A picking robot's gripper holds packs by eight suction cups. This part carries the cups, shares the vacuum among them and bolts to the robot.

Datum: centre of the tool face above; x right, y to the rear.
- Robot: ISO 9409-1-50-4-M6 face with a 31.5 mm recess, 5 deep, four M6 threads on a 50 mm circle at 45°, and a 6 mm dowel hole at (0, 25). The face is 52 × 164 mm, so the screws can only be reached from below.
- Cup stems below: G1/8 studs, 8.5 long, at x = ±40, y = ±38 and ±114.
- Vacuum inlet above: G1/4 stud, 9 long, at (0, 114). The supply hose has a 6 mm bore; no passage may be narrower.
- Load: 235 N down and 118 N sideways; 0.85 bar of vacuum.
- Passages must open for cleaning.

Build 120 a year, as light as is sensible.

Eight hoses would be hard to keep clean, so the passages lie inside a plate of 6061, milled to 140 × 290 × 25 mm.

Four cross drillings, 11.8 mm in diameter, enter from the left, and each serves a pair of cups. Their mouths have G1/4 threads for taper plugs. A channel 10 mm wide along the underside cuts into all four. Stepped recesses round it take a gasket and a screwed cover, so the channel opens for cleaning. The inlet drops straight into the last drilling.

A 31.48 mm boss, 4 mm high, and a pressed dowel locate the plate on the robot. The M6 heads are sunk 9 mm from below.

Between the drillings, six pockets 20 mm deep remove about 0.6 kg. They leave a 5 mm skin on top and at least 6 mm beside each drilling.

The part in FreeCAD (millimetres):

```python
"""Suction plate. A channel along the underside feeds four cross drillings, each of which serves two cups.

The origin is the centre of the underside, 25 mm below the tool face; z points up.
"""

import FreeCAD as App
import Part
from FreeCAD import Vector
from math import cos, radians, sin

LEAD_IN = 0.5
CORNER_R = 0.5  # breaks the plate's square corners
SLIP = 0.02  # play of a pilot or pin, off the shaft
DOWEL_PRESS = 0.02
G18, G14 = 9.73, 13.16  # ISO 228 pipe threads G1/8 and G1/4
PITCH = {3: 0.5, 4: 0.7, 5: 0.8, 6: 1, 8: 1.25, 12: 1.75, 16: 1.5, 20: 1.5, G18: 0.907, G14: 1.337}
TAP_DRILL = {3: 2.5, 4: 3.3, 5: 4.2, 6: 5, 8: 6.8, 12: 10.2, 16: 14.5, 20: 18.5, G18: 8.8, G14: 11.8}
CLEAR = {3: 3.4, 4: 4.5, 5: 5.5, 6: 6.6, 8: 9, 10: 11}
COUNTERBORE = {4: 7.5, 5: 9.5, 6: 11, 8: 14}
DRILL_PAST = 3  # pitches of drilled hole below a blind thread
REAM_STOCK, REAM_PAST = 0.2, 1
DOWEL_D = 6
TOOL_PCD, TOOL_PILOT_D, TOOL_PILOT_L, TOOL_DOWEL_DEPTH = 50, 31.5, 4, 6  # ISO 9409-1-50-4-M6
PAD_W, PAD_L, PAD_T = 140, 290, 25
CUP_PITCH = (80, 76)
CUP_ROWS = 4
DUCT_Z, DUCT_L, PLUG_THREAD, PORT_THREAD = 13, 117, 12, 10  # cross drillings from the left
TOOL_HEAD_DEPTH = 9
CHANNEL, CHANNEL_TOP = (10, 242), 12
GASKET = (20, 254)
GASKET_SEAT = 1.6
STRIP, STRIP_T, STRIP_R, STRIP_PLAY = (40, 274), 4, 6, 0.5
STRIP_SCREWS, STRIP_THREAD = (28, 64), 8
PAD_POCKET, PAD_POCKET_X, PAD_POCKET_R, PAD_POCKET_DEPTH = (38, 50), 46, 9, 20
STAND_Y = CUP_PITCH[1] * (CUP_ROWS - 1) / 2
UP = Vector(0, 0, 1)
DOWN = Vector(0, 0, -1)
LEFT = Vector(-1, 0, 0)


def polar(r, angle, centre=(0, 0)):
    return centre[0] + r * cos(radians(angle)), centre[1] + r * sin(radians(angle))


def circle_of(pcd, count, start=0):
    return [polar(pcd / 2, start + 360 * k / count) for k in range(count)]


def grid_of(pitch, across, along, centre=(0, 0)):
    return [(centre[0] + pitch[0] * (i - (across - 1) / 2), centre[1] + pitch[1] * (j - (along - 1) / 2))
            for i in range(across) for j in range(along)]


def at_height(points, z):
    return [Vector(x, y, z) for x, y in points]


TOOL_HOLES = circle_of(TOOL_PCD, 4, 45)
TOOL_DOWEL = (0, TOOL_PCD / 2)
CUPS = grid_of(CUP_PITCH, 2, CUP_ROWS)
DUCTS = [y for _, y in CUPS[:CUP_ROWS]]
STRIP_HOLES = grid_of(STRIP_SCREWS, 2, 5)
PAD_POCKETS = grid_of((2 * PAD_POCKET_X, CUP_PITCH[1]), 2, CUP_ROWS - 1)


def hole(part, places, outward, d, depth):
    """Holes from the places on a face into the part; outward is the face's normal."""
    return part.cut([Part.makeCylinder(d / 2, depth, p - outward * depth, outward) for p in places])


def lead_in(part, places, outward, d, size=LEAD_IN):
    return part.cut([Part.makeCone(d / 2, d / 2 + size, size, p - outward * size, outward) for p in places])


def seat(part, places, outward, d, depth):
    part = hole(part, places, outward, d, depth)
    return lead_in(part, places, outward, d)


def drill_depth(d, thread):
    return round(thread + DRILL_PAST * PITCH[d])


def tapped(part, places, outward, d, thread):
    part = hole(part, places, outward, d, thread)
    return hole(part, places, outward, TAP_DRILL[d], drill_depth(d, thread))


def dowel_hole(part, places, outward, d, depth):
    part = seat(part, places, outward, d, depth)
    return hole(part, places, outward, d - REAM_STOCK, depth + REAM_PAST)


def rounded(size, radius, height, at=(0, 0)):
    """A block on the underside with its upright edges rounded."""
    block = Part.makeBox(size[0], size[1], height, Vector(at[0] - size[0] / 2, at[1] - size[1] / 2, 0))
    return block.makeFillet(radius, [e for e in block.Edges if e.BoundBox.ZLength > height / 2])


def obround(size, height):
    """A slot along y, up from the underside."""
    r, end = size[0] / 2, size[1] / 2
    s = end - r
    outline = Part.Wire([
        Part.LineSegment(Vector(r, -s, 0), Vector(r, s, 0)).toShape(),
        Part.Arc(Vector(r, s, 0), Vector(0, end, 0), Vector(-r, s, 0)).toShape(),
        Part.LineSegment(Vector(-r, s, 0), Vector(-r, -s, 0)).toShape(),
        Part.Arc(Vector(-r, -s, 0), Vector(0, -end, 0), Vector(r, -s, 0)).toShape(),
    ])
    return Part.Face(outline).extrude(Vector(0, 0, height))


STRIP_RECESS = [size + 2 * STRIP_PLAY for size in STRIP]
GASKET_RECESS = [size + 2 * STRIP_PLAY for size in GASKET]

pilot = Part.makeCylinder((TOOL_PILOT_D - SLIP) / 2, PAD_T + TOOL_PILOT_L)
pilot = pilot.makeChamfer(LEAD_IN, [e for e in pilot.Edges if e.BoundBox.ZMin > PAD_T])
pad = rounded((PAD_W, PAD_L), CORNER_R, PAD_T).fuse(pilot).removeSplitter()

pad = pad.cut(rounded(STRIP_RECESS, STRIP_R + STRIP_PLAY, STRIP_T))
pad = pad.cut(obround(GASKET_RECESS, STRIP_T + GASKET_SEAT))
pad = pad.cut(obround(CHANNEL, CHANNEL_TOP))
pad = pad.cut([rounded(PAD_POCKET, PAD_POCKET_R, PAD_POCKET_DEPTH, at) for at in PAD_POCKETS])

duct_mouths = [Vector(-PAD_W / 2, y, DUCT_Z) for y in DUCTS]
pad = hole(pad, duct_mouths, LEFT, G14, PLUG_THREAD)
pad = hole(pad, duct_mouths, LEFT, TAP_DRILL[G14], DUCT_L)

cups = at_height(CUPS, 0)
pad = hole(pad, cups, DOWN, G18, PORT_THREAD)
pad = hole(pad, cups, DOWN, TAP_DRILL[G18], DUCT_Z)

tool_holes = at_height(TOOL_HOLES, 0)
pad = hole(pad, tool_holes, DOWN, CLEAR[6], PAD_T)
pad = hole(pad, tool_holes, DOWN, COUNTERBORE[6], TOOL_HEAD_DEPTH)

pad = tapped(pad, at_height(STRIP_HOLES, STRIP_T), DOWN, 4, STRIP_THREAD)

pad = dowel_hole(pad, at_height([TOOL_DOWEL], PAD_T), UP, DOWEL_D - DOWEL_PRESS, TOOL_DOWEL_DEPTH)
pad = tapped(pad, at_height([(0, STAND_Y)], PAD_T), UP, G14, PORT_THREAD)

result = pad.removeSplitter()
Part.show(result)
```
